An air cylinder that closes a clamp jaw ends in a ball joint. A pin has to tie that ball to the welded jaw, and be fitted from outside with the cylinder already in place.

Distances from the ball's centre, along the pin:
- Ball: 20 mm bore, 25 mm wide.
- Inward: a loose spacer, 15.3 mm long, then a lug 6.35 mm thick with a 20 mm hole. The lug's middle is at 31 mm.
- Outward: two plates, each 6.35 mm thick, with 25 mm holes. Their middles are at 67.6 and 84.4 mm.

What it must do:
- Carry up to 4.7 kN across its axis, in both directions, several times a minute.
- Hold the ball sideways without rattle.
- Put no sideways clamping force on the two outer plates.
- Come out with hand tools in a dusty hall.

The shop needs 240 a year.

The ball must be clamped on one side while the outer plates stay free, so the pin has two diameters. The thin part, 19.975 mm, passes through ball, spacer and lug. It is 45.9 mm long and ends 0.8 mm short of their 46.7 mm stack. An M10 screw and washer in its end then pull the stack against the pin's shoulder. The rolled lug may be 0.4 mm thin and the ball 0.1 mm narrow, which still leaves 0.3 mm to draw up. If the pin ended only 0.3 mm short, the washer would land on it with the ball 0.2 mm loose.

The thick part is 24.9 mm and slides in the 25 mm holes. It is 78.1 mm long, so that a 31 mm head stops 3 mm short of the outer plate and doesn't clamp it. The lug, which places the ball, and the outer plate may each be welded 1 mm out of place. With a ball 0.1 mm narrow, that can take 2.1 mm from the gap: at 2 mm or less, the screw could pull the head against the plate.

The lug carries 4.7 × 67.6 / 98.6 = 3.2 kN. At 31 mm from the ball that bends the thin part with 100 N m, or 128 MPa, which C45 takes.

The pin is turned between chuck and tailstock, so the threaded hole has a centre at its mouth. The head is faced in a second set-up.

The model, in build123d:

```python
"""Cylinder pin. z = 0 is its shoulder, which meets the ball's outer face, 12.5 from the ball's centre; z points outward, to the head."""

from collections import namedtuple
from functools import cache
from build123d import *

PLATE_6 = 6.35
PLATE_10 = 9.53
LEAD_IN = 1  # chamfer of seats and shaft ends
EDGE_BREAK = 0.3  # of cut edges that a hand meets, on pieces that aren't tumbled
PLAY = 0.05  # of spigots
PITCH = {3: 0.5, 4: 0.7, 5: 0.8, 6: 1, 8: 1.25, 10: 1.5, 12: 1.75, 16: 2, 20: 2.5, 24: 3}
TAP_DRILL = {3: 2.5, 4: 3.3, 5: 4.2, 6: 5, 8: 6.8, 10: 8.5, 12: 10.2, 16: 14, 20: 17.5, 24: 21}
SUNK_HEAD = 2.24  # ISO 10642, in diameters
TRACK_X = 296
CYLINDER_X = 220
BALL_BORE = 20
BALL_WIDE = 25
LUG_X = (110, CYLINDER_X - 31)
WAYS = {"+Z": Rot(0, 0, 0), "-Z": Rot(180, 0, 0), "+X": Rot(0, 90, 0), "-X": Rot(0, -90, 0), "+Y": Rot(-90, 0, 0), "-Y": Rot(90, 0, 0)}
Holes = namedtuple("Holes", "places d depth kind pitch", defaults=["drill", None])  # drill, eased (its mouth broken), sunk, ream or tap (through); dowel (reamed) or blind (tapped)


def spot(x, y, z, way="+Z"):
    return Pos(x, y, z) * WAYS[way]


def rounded(points, plane=Plane.XY):
    """A face from corners (x, y) or (x, y, radius)."""
    with BuildSketch() as sketch:
        Polygon(*[p[:2] for p in points], align=None)
        for x, y, r in (p for p in points if len(p) == 3):
            fillet(sketch.vertices().sort_by_distance((x, y, 0))[0], r)
    face = sketch.sketch.face()
    return plane * (face if face.normal_at().Z > 0 else -face)


def turned(profile):
    """A body of revolution about Z from (radius, z) corners."""
    return Solid.revolve(rounded(profile, Plane.XZ), 360, Axis.Z)


def tube_profile(inner, outer, low, high, edge=0.5):
    return [(inner / 2, low), (outer / 2 - edge, low), (outer / 2, low + edge), (outer / 2, high - edge), (outer / 2 - edge, high), (inner / 2, high)]


def countersink(h):
    return SUNK_HEAD * int(h.d) if h.kind == "sunk" else h.d + 2 * EDGE_BREAK


def hole_body(h):
    r = h.d / 2
    if h.kind == "dowel":
        core, floor = r - (0.1 if r <= 6 else 0.25), -h.depth - 0.4
        return turned([(0, 0.5), (r, 0.5), (r, -h.depth), (core, -h.depth), (core, floor), (0, floor - 0.6 * core)])
    if h.kind in ("sunk", "eased"):
        mouth = countersink(h) / 2
        return turned([(0, 0.5), (mouth, 0.5), (mouth, 0), (r, r - mouth), (r, -h.depth), (0, -h.depth)])
    if h.kind != "blind":
        return turned([(0, 0.5), (r, 0.5), (r, -h.depth), (0, -h.depth)])
    core, floor = (h.d - h.pitch if h.pitch else TAP_DRILL[h.d]) / 2, -h.depth - 3 * (h.pitch or PITCH[h.d])
    return turned([(0, 0.5), (r, 0.5), (r, -h.depth), (core, -h.depth), (core, floor), (0, floor - 0.6 * core)])


def seat_body(s):
    r, top = s.d / 2, -s.start
    edge = {"fit": LEAD_IN, "lead": LEAD_IN, "plain": EDGE_BREAK}.get(s.kind)
    mouth = [(0, top), (r + edge, top), (r, top - edge)] if edge else [(0, top), (r, top)]
    return s.place * turned([*mouth, (r, -s.depth), (0, -s.depth)])


def machine(seats=(), holes=()):
    """Cuts seats and holes from the part that is being built."""
    for s in seats:
        add(seat_body(s), mode=Mode.SUBTRACT)
    for h in holes:
        tool = hole_body(h)
        add([place * tool for place in h.places], mode=Mode.SUBTRACT)


def turned_piece(profile, holes=()):
    with BuildPart() as piece:
        with BuildSketch(Plane.XZ):
            Polygon(*profile, align=None)
        revolve(axis=Axis.Z)
        machine(holes=holes)
    return piece.part


def shaft_profile(d, low, high):
    r = d / 2
    return [(0, low), (r - LEAD_IN, low), (r, low + LEAD_IN), (r, high - LEAD_IN), (r - LEAD_IN, high), (0, high)]


CIRCLIP_GROOVE = (19, 1.3)
CARRIAGE_WIDE = PLATE_10 + 1 + 2 * PLATE_6
TROLLEY_BORE, CLIP_ROOM, CLIP_COLLAR = 20, 0.5, 2.5  # of another pin, whose head this one copies: its reamed holes; its end play; its length beyond the groove
TROLLEY_PIN, TROLLEY_GRIP = TROLLEY_BORE - 2 * PLAY, CARRIAGE_WIDE + CLIP_ROOM
TROLLEY_PIN_PROFILE = [*shaft_profile(TROLLEY_PIN, -TROLLEY_GRIP - CIRCLIP_GROOVE[1] - CLIP_COLLAR, 0)[:3], (TROLLEY_PIN / 2, 0), (15.5, 0), (15.5, 4), (14.5, 5), (0, 5)]
BALL_SPACER, PIN_SHANK = CYLINDER_X - BALL_WIDE / 2 - LUG_X[1] - PLATE_6 / 2, 25
PIN_SHORT, HEAD_GAP = 0.8, 3  # the pin's end lies so far inside the stack, for a thin lug and a narrow ball; its head so far off the outer plate, for plates welded out of place
BALL_STACK, PIN_OUT = BALL_WIDE + BALL_SPACER + PLATE_6, TRACK_X + CARRIAGE_WIDE / 2 + HEAD_GAP - CYLINDER_X - BALL_WIDE / 2
CYLINDER_PIN_PROFILE = [*shaft_profile(BALL_BORE - PLAY / 2, PIN_SHORT - BALL_STACK, 0)[:3], ((BALL_BORE - PLAY / 2) / 2, 0), *tube_profile(0, PIN_SHANK - 2 * PLAY, 0, PIN_OUT)[1:3],
                        (PIN_SHANK / 2 - PLAY, PIN_OUT), *((r, PIN_OUT + z) for r, z in TROLLEY_PIN_PROFILE[4:])]
CYLINDER_PIN_HOLES = [Holes([spot(0, 0, PIN_SHORT - BALL_STACK, "-Z")], 10, 20, "blind")]


@cache
def make_cylinder_pin():
    with BuildPart() as pin:
        add(turned_piece(CYLINDER_PIN_PROFILE, CYLINDER_PIN_HOLES))
        add(CYLINDER_PIN_HOLES[0].places[0] * turned([(0, 0), (6.05, 0), (0, -10.5)]), mode=Mode.SUBTRACT)  # centre hole
    return pin.part


result = make_cylinder_pin()
```
